A sprung arm presses a pair of small wheels against a rubber track. One spacer on each side of the arm keeps its wheel in place on the common axle.

Requirements:
- Axle: 19.97 mm diameter, not turning.
- The arm is 8 mm thick, centred on the track's middle.
- The wheel bearing's inner ring starts 66 mm from the middle. Its outside diameter is 27 mm, with a seal just beyond.
- M10 end bolts clamp rings, spacers and arm together with about 25 kN.
- The track's drive lugs pass 31 mm from the axle's centre.
- It must slide on by hand, and off again after years in mud and salt.
- Quantity: 1,600 a year.

Length comes first, because it places the wheel: 66 mm less half the arm's thickness is 62 mm.

The spacer only sees the bolts' clamp force. With 26 mm outside and a 20.2 mm bore it has 210 mm² of steel, so 25 kN gives 119 MPa. At the ends, where 0.4 mm chamfers narrow the face, it is about 165 MPa. S355 carries that without yielding; it shortens by about 0.035 mm, and springs back.

The 26 mm outside stays within the 27 mm bearing ring, so the spacer cannot touch the seal. It also leaves 18 mm to the passing lugs.

The bore has 0.23 mm play on the axle and slides on by hand. Play alone will not let it off again after years in salt: zinc plates thinly in the middle of so long a bore, and rust would fill the gap. So the axle must be coated with waterproof grease before the spacer goes on. The chamfers remove burrs that would hold the faces apart.

Drawn tube 26 x 3 mm already has the right outside, but its bore of about 20 mm may not pass the axle. Each piece is parted, bored to 20.2 mm, faced square and chamfered on a lathe, and zinc plated.

CAD program (CadQuery, mm):

```python
"""Roller sleeve: the spacer between arm and wheel. z runs along the axle from the arm's face, 4 mm from the track's middle."""

import cadquery as cq

WHEEL_IN = 66
SLEEVE_D, SLEEVE_BORE, EDGE = 26, 20.2, 0.4
TENSIONER_ARM = 8


def ring(outside, bore, length, edge=0):
    body = cq.Workplane("XY").circle(outside / 2).circle(bore / 2).extrude(length)
    if edge:
        body = body.faces("<Z or >Z").edges().chamfer(edge)
    return body


result = ring(SLEEVE_D, SLEEVE_BORE, WHEEL_IN - TENSIONER_ARM / 2, EDGE)
```
